Each folding propeller blade of a drone swings on a pivot that stands in an aluminium hub. Heights count from the hub's upper face: the hub is 6 mm thick there with a 12 mm bore, and only 2 mm is free beneath it. Blade, washers and spring fill the next 13.2 mm and have bores of 12 mm or just over; then comes a 4 mm aluminium plate with a 9 mm hole, which is screwed to the hub's raised middle and must be held down on the pivot by an M6 screw from above. At full speed the blade pulls sideways with 6.1 kN, midway between hub and plate. Spray and dust get in. We need 3,600 a year.

With 6.1 kN to hold, I support the pivot at both ends, so hub and plate take about 3 kN each. It is turned from stainless 303.

The lower part is 12.03 mm, a press fit in the hub, with a 16 mm flange underneath that stops it from being drawn up. The flange is 1.5 mm thick, within the 2 mm that is free. Above the hub the shank drops to 11.92 mm, so the blade can swing.

At 13.2 mm a shoulder carries the plate, and a spigot of 8.96 mm enters its hole. The spigot is 3.7 mm long, less than the plate's thickness, so the M6 screw really clamps the plate. The screw bears no side load. Round its thread the spigot has 35 mm² left, which gives 88 MPa in shear. Between its supports the shank bends, by 180 MPa at worst, still below yield.

CAD program (FreeCAD, mm):

```python
"""Blade bush. A fitted pin in double shear: pressed into the hub, and let into the plate. The screw only draws the plate onto its shoulder.
The hub's upper face, from which the brief counts, lies at z = 87."""

import FreeCAD as App
import Part
from FreeCAD import Vector

LEAD_IN = 0.5
BELL_TOP = 79
HUB_FOOT = 2
HUB_DECK = 87
WASHER_T = 0.5
BLADE_ROOT_T = 11
BUSH_D = 12
DISC_GAP = 1.2  # a disc spring presses in it with 490 N, so that a folded blade stays
BLADE_Z = HUB_DECK + WASHER_T + BLADE_ROOT_T / 2
BLADE_TOP = BLADE_Z + BLADE_ROOT_T / 2
HUB_TOP = BLADE_TOP + WASHER_T + DISC_GAP
BUSH_PLAY = 0.04
BUSH_PRESS = 0.015
BUSH_FLANGE_D = 16
BUSH_FLANGE = 1.5
SPIGOT_D = 9
SPIGOT_L = 3.7
BUSH_THREAD = 16


def turned(outline):
    """A solid of revolution from (radius, height) corners."""
    points = [Vector(r, 0, z) for r, z in outline]
    face = Part.Face(Part.makePolygon(points + points[:1]))
    return face.revolve(Vector(0, 0, 0), Vector(0, 0, 1), 360)


BUSH_LOW, BUSH_TOP = BELL_TOP + HUB_FOOT - BUSH_FLANGE, HUB_TOP + SPIGOT_L
BUSH_OUTLINE = [(SPIGOT_D / 2 - 0.5, BUSH_TOP), (SPIGOT_D / 2 - 0.02, BUSH_TOP - LEAD_IN), (SPIGOT_D / 2 - 0.02, HUB_TOP), (BUSH_D / 2 - BUSH_PLAY - 0.3, HUB_TOP), (BUSH_D / 2 - BUSH_PLAY, HUB_TOP - 0.3),
                (BUSH_D / 2 - BUSH_PLAY, HUB_DECK), (BUSH_D / 2 + BUSH_PRESS, HUB_DECK - LEAD_IN), (BUSH_D / 2 + BUSH_PRESS, BUSH_LOW + BUSH_FLANGE), (BUSH_FLANGE_D / 2, BUSH_LOW + BUSH_FLANGE),
                (BUSH_FLANGE_D / 2, BUSH_LOW)]

bush = turned([(0, BUSH_TOP), *BUSH_OUTLINE, (0, BUSH_LOW)])
bush = bush.cut(Part.makeCylinder(6 / 2, BUSH_THREAD, Vector(0, 0, BUSH_TOP), Vector(0, 0, -1)))

result = bush
Part.show(result)
```
